A drone's battery drops in from above and needs something to stand in. The pack is 88 mm long, 242 wide and 330 high and weighs 11.2 kg; the datum is the middle of its underside, x forward. Two round feet, 29 mm across and 6 high, stick out below at x = 3, y = ±75. Two beams pass overhead with their undersides at z = 191, and take M6 bolts at x = 40 and 95, y = ±155. At the rear, two hangers offer upright faces at x = -48, with 5.5 mm holes at y = ±76, z = -17. Guide rails, 12 mm thick, stand against the inside at y = ±128, each with M4 screws at x = 23, z = 80 and 152; a locking plunger of 10 mm thread passes the left one at z = 116. The rails run in grooves in the pack's sides. Landings double the weight. Water must drain. We build 600 a year.

A large, open, lightly loaded tray at 600 a year doesn't justify a mould, so it is cut from 2 mm 5052, bent and powder-coated.

The sheet makes a U, 256 mm wide inside, with flanges turned outward under the beams. The bolts are all well forward of where the pack's weight hangs. The sides therefore lean forward near the top to reach them, and the floor's rear edge needs a hold of its own. A lip bent down there screws to the two hangers. In a 2 g landing the pack weighs 220 N; about the bolts' middle, 67.5 mm ahead, the lip takes 220 × 67.5 / 114.5 = 130 N.

Three 33 mm holes in the floor drain it. The outer two also clear the battery's feet, so the pack stands flat on its case. The holes in its sides fit the rails' screws and the plunger.

The part in build123d (millimetres):

```python
"""Battery cradle, drawn in the drone's axes: the brief's datum lies at x = -181, y = 0, z = 334."""

import math
from build123d import *

CLEARANCE = {3: 3.4, 4: 4.5, 5: 5.5, 6: 6.6}
SIDES = (1, -1)
ON_BASE = (Align.CENTER, Align.CENTER, Align.MIN)
ARM_Z = 545
BEAM_H = 40
BEAM_BOTTOM = ARM_Z - BEAM_H / 2
SIDE_Y = 155
SIDE_BOLT_X = 158
TRAY_BOLT_Y = 76
CRADLE_BOLT_X = (-141, -86)
CATCH_THREAD = 10
BATTERY_X = -181
BATTERY_Z = 334
BATTERY_FOOT_D = 29
BATTERY_FOOT_Y = 75
SHEET_T, SHEET_R = 2, 2
CRADLE_HALF, CRADLE_FROM, CRADLE_TO, CRADLE_NECK_Z, CRADLE_FLANGE = 128, -200, -108, 500, 168
CRADLE_LIP_X = -228
CRADLE_LIP_Z = 308
CRADLE_LIP_HALF = 100
STAY_SCREW_Z = 317
SLIDE_X = -SIDE_BOLT_X
SLIDE_SCREWS = [(SLIDE_X, z) for z in (414, 486)]
BATTERY_CATCH_Z = 450  # on the left side


def outline(points, radius=0, plane=Plane.XY):
    """A polygon with rounded corners."""
    with BuildSketch(plane) as sketch:
        Polygon(*points, align=None)
        if radius:
            fillet(sketch.vertices(), radius)
    return sketch.sketch


def post(places, d, z0, z1, draft=0, mode=Mode.ADD):
    """Round posts, d across at z0, that narrow towards z1."""
    tip = d / 2 - abs(z1 - z0) * math.tan(math.radians(draft))
    for x, y in places:
        with Locations(Plane((x, y, z0), z_dir=(0, 0, z1 - z0))):
            if draft:
                Cone(d / 2, tip, abs(z1 - z0), align=ON_BASE, mode=mode)
            else:
                Cylinder(d / 2, abs(z1 - z0), align=ON_BASE, mode=mode)


def peg(at, along, d, length, mode=Mode.ADD):
    with Locations(Plane(at, z_dir=along)):
        Cylinder(d / 2, length, align=ON_BASE, mode=mode)


def bent_strip(points, plane, half):
    """Sheet bent along a centre line, half wide to each side of the plane."""
    ways = [(Vector(b) - Vector(a)).normalized() for a, b in zip(points, points[1:])]
    normals = [Vector(-w.Y, w.X) for w in ways]
    mitres = [normals[0], *((a + b) / (1 + a.dot(b)) for a, b in zip(normals, normals[1:])), normals[-1]]
    faces = {side: [Vector(p) + m * side * SHEET_T / 2 for p, m in zip(points, mitres)] for side in SIDES}
    with BuildSketch(plane) as section:
        Polygon(*faces[1], *faces[-1][::-1], align=None)
        for k, (a, b) in enumerate(zip(ways, ways[1:]), 1):
            for side in SIDES:
                inside = a.cross(b).Z * side > 0
                fillet(section.vertices().sort_by_distance(faces[side][k])[0], SHEET_R if inside else SHEET_R + SHEET_T)
    extrude(section.sketch, half, both=True)


CRADLE_TAB = (CRADLE_BOLT_X[0] - 7, CRADLE_BOLT_X[1] + 8)
CRADLE_BOLTS = [(x, b * SIDE_Y) for x in CRADLE_BOLT_X for b in SIDES]
CRADLE_SIDE = [(CRADLE_FROM, 300), (CRADLE_TO, 300), (CRADLE_TO, CRADLE_NECK_Z - 30), (CRADLE_TAB[1], CRADLE_NECK_Z), (CRADLE_TAB[1], 540), (CRADLE_TAB[0], 540), (CRADLE_TAB[0], CRADLE_NECK_Z), (CRADLE_FROM, CRADLE_NECK_Z)]
CRADLE_HALF_LINE = [(CRADLE_FLANGE, BEAM_BOTTOM - SHEET_T / 2), (CRADLE_HALF + SHEET_T / 2, BEAM_BOTTOM - SHEET_T / 2), (CRADLE_HALF + SHEET_T / 2, BATTERY_Z - SHEET_T / 2)]
CRADLE_LINE = CRADLE_HALF_LINE + [(-y, z) for y, z in CRADLE_HALF_LINE[::-1]]
CRADLE_DRAINS, CRADLE_DRAIN_D = [(BATTERY_X + 3, k * BATTERY_FOOT_Y) for k in (-1, 0, 1)], BATTERY_FOOT_D + 4  # the battery's feet hang free in the outer two
CRADLE_LIP_LINE = [(CRADLE_FROM, BATTERY_Z - SHEET_T / 2), (CRADLE_LIP_X, BATTERY_Z - SHEET_T / 2), (CRADLE_LIP_X, CRADLE_LIP_Z)]
STAY_X = CRADLE_LIP_X - SHEET_T
CRADLE_CATCH_HOLE = CATCH_THREAD + 0.5

with BuildPart() as part:
    bent_strip(CRADLE_LINE, Plane.YZ, 220)
    extrude(outline(CRADLE_SIDE, plane=Plane.XZ), 200, both=True, mode=Mode.INTERSECT)
    bent_strip(CRADLE_LIP_LINE, Plane.XZ, CRADLE_LIP_HALF)
    post(CRADLE_BOLTS, CLEARANCE[6], BEAM_BOTTOM - 5, BEAM_BOTTOM, mode=Mode.SUBTRACT)
    post(CRADLE_DRAINS, CRADLE_DRAIN_D, BATTERY_Z - 5, BATTERY_Z, mode=Mode.SUBTRACT)
    for x, z in SLIDE_SCREWS:
        peg((x, -200, z), (0, 1, 0), CLEARANCE[4], 400, Mode.SUBTRACT)
    peg((SLIDE_X, 0, BATTERY_CATCH_Z), (0, 1, 0), CRADLE_CATCH_HOLE, 200, Mode.SUBTRACT)
    for b in SIDES:
        peg((STAY_X, b * TRAY_BOLT_Y, STAY_SCREW_Z), (1, 0, 0), CLEARANCE[5], 2 * SHEET_T, Mode.SUBTRACT)

result = part.part
```
